In a powered elbow trainer, a push-rod actuator is pinned near the front of a folded steel housing. This part crosses the housing and leads the actuator's force into both side walls.

Datum: the pin's axis, which lies crosswise 18 mm above the floor's upper face, and the housing's mid-plane.
- Walls: 1.5 mm steel, inner faces 152.2 mm apart. The bend from floor to wall has a 1.5 mm inside radius.
- Two upright 3 mm steel plates hold the pin, with their middles 12 mm either side of the mid-plane. Their legs begin 2.9 mm ahead of the pin's axis, and they are cut to suit this part's top.
- The actuator's eye turns about the pin with an 8 mm radius; stay clear of it.
- Load: 1,720 N in all, either way along a line 18 degrees from level.
- Wiped-down indoor machine; 1,500 a year.

The two plates load the part 64 mm from each wall. Taken as resting on the walls only, it sees 860 N x cos 18° x 64 mm = 52 N m, mostly level, so it should be wide rather than high.

A 20 x 10 x 1.5 mm box tube, laid flat, has a section modulus of about 350 mm³ in that direction. That gives 150 MPa, under the 235 MPa yield of S235. The upright share, 266 N at each plate, goes into the floor, to which the tube is welded as well. The steel welds directly to the housing and plates, and can be coated with them.

Tube is stock, so the only work is two saw cuts. Both are mitred by 8 degrees: the top is 152 mm long and fits between the walls with 0.1 mm at each end, while the bottom is 1.4 mm shorter per end and clears the floor's bends. Square ends would either ride on the bends or leave a wide gap to weld.

CAD program (FreeCAD, mm):

```python
"""Anchor bearer. A box tube from wall to wall, which leads the actuator's push into their planes.
The origin is the tube's middle, 13 mm ahead of the pin's axis and 13 mm below it; X runs to the rear, Z up."""

import math

import FreeCAD as App
import Part
from FreeCAD import Vector

THIN = 1.5
SHEET = 2
STAND_Y = 80  # half width of the 2 mm steel stand in which the housing sits
WALL_OUT = STAND_Y - SHEET - 0.4  # 0.4 between housing and stand, for the paint on both and for their bends
WALL_IN = WALL_OUT - THIN
BEARER = (20, 10)
BEARER_MITRE = 8


def rounded_bar(width, height, radius):
    """A bar along Y from wall to wall, centred on the origin, with its long edges rounded."""
    bar = Part.makeBox(width, 2 * WALL_IN, height, Vector(-width / 2, -WALL_IN, -height / 2))
    return bar.makeFillet(radius, [e for e in bar.Edges if e.Length > 2 * WALL_IN - 0.01])


tube = rounded_bar(*BEARER, THIN + 0.5).cut(rounded_bar(BEARER[0] - 2 * THIN, BEARER[1] - 2 * THIN, 0.5))

# mitred ends, the long side on top
top = WALL_IN - 0.1
bottom = top - BEARER[1] * math.tan(math.radians(BEARER_MITRE))
x, z = BEARER[0], BEARER[1] / 2
profile = Part.makePolygon([
    Vector(-x, -bottom, -z),
    Vector(-x, bottom, -z),
    Vector(-x, top, z),
    Vector(-x, -top, z),
    Vector(-x, -bottom, -z),
])
bearer = tube.common(Part.Face(profile).extrude(Vector(2 * x, 0, 0)))

result = bearer
Part.show(result)
```
